Two of these carry current from a robot vacuum's chassis into its removable bin: 1.25 A in work, 2.5 A at peak, at battery voltage.

Datum: the outer face of the bin's wall, and the top of the screw post beside it.
- Post: 10 mm outward from the wall, for a 2.9 mm tapping screw.
- Bin's contact: a flat upright plate 6.5 mm wide, from 12 to 25 mm above the post's top, its face 0.35 mm outside the wall.
- The chassis wall between them has a slot 6.7 mm wide, open at the top.

The bin slides in at about 27° to the plate's normal, and may later sit 1 mm further away. Contact must hold there too. A lead is soldered on at the outer end. A water tank also uses this bay, so expect damp. 300,000 a year.

A contact that must follow the bin has to be its own spring, so this is a phosphor bronze strip, 5.5 x 0.5 mm, blanked, bent and nickel-plated against damp.

The foot lies flat on the post with a 3.1 mm hole. It runs 4 mm past the screw's centre, which gives the lead its solder tail. At 4 mm from the wall the strip turns up and leans toward the bin, through the slot. Its crest is about 17 mm up, 5 mm above the plate's lower edge. There it bends back, so a rounded crest and no cut edge rubs on the plate.

The shape is drawn nearly as it sits. The press bends the leaf about 8° further, which gives 14 x tan 8° = 2 mm of spring, twice the bin's play. The crest is drawn 0.3 mm past the plate's face, so the seated leaf is bent 2.3 mm in all. It stands 16.5 mm high on 3 mm of foot that the screw's head leaves free. With E x I = 110,000 x 5.5 x 0.5³/12 = 6300 N mm², its stiffness is 6300 / (16.5³/3 + 3 x 16.5²) = 2.7 N/mm. I expect some 6 N, to be tested, and 3.5 N with the bin 1 mm further away. That makes 6 x 16.5 / (5.5 x 0.5²/6) = 430 MPa at the root, within spring-temper bronze, which yields at about 550 MPa.

The model, in CadQuery:

```python
"""Bay contact."""

import cadquery as cq

CLEAR = 3.3
CONTACT_W = 5.5
LEAF_T = 0.5
CONTACT_SCREW = 10


def bent_strip(points, thick, radius, width):
    """A strip along y whose middle follows the points in x and z, with bends of that inner radius."""
    points = [cq.Vector(x, z) for x, z in points]
    runs = [(b - a).normalized() for a, b in zip(points, points[1:])]
    normals = [cq.Vector(-run.y, run.x) for run in runs]

    # Half the thickness to each side, mitred at the bends and square at the ends
    mitres = [
        (m + n) * (thick / 2 / (1 + m.dot(n)))
        for m, n in zip(normals[:1] + normals, normals + normals[-1:])
    ]
    left = [p + m for p, m in zip(points, mitres)]
    right = [p - m for p, m in zip(points, mitres)]

    strip = (
        cq.Workplane("XZ", origin=(0, width / 2, 0))
        .polyline([(p.x, p.y) for p in left + right[::-1]])
        .close()
        .extrude(width)
    )

    for i in range(1, len(points) - 1):
        turns_left = normals[i - 1].cross(normals[i]).z > 0
        inner, outer = (left[i], right[i]) if turns_left else (right[i], left[i])
        for corner, r in ((inner, radius), (outer, radius + thick)):
            edge = cq.selectors.NearestToPointSelector((corner.x, 0, corner.y))
            strip = strip.edges(edge).fillet(r)
    return strip


BAY_CONTACT = [(-14, LEAF_T / 2), (-4, LEAF_T / 2), (-4, 3), (-0.17, 17), (-3, 21)]

screw_hole = (
    cq.Workplane("XY", origin=(-CONTACT_SCREW, 0, -1))
    .circle(CLEAR / 2 - 0.1)
    .extrude(2)
)

result = bent_strip(BAY_CONTACT, LEAF_T, 1, CONTACT_W).cut(screw_hole)
```
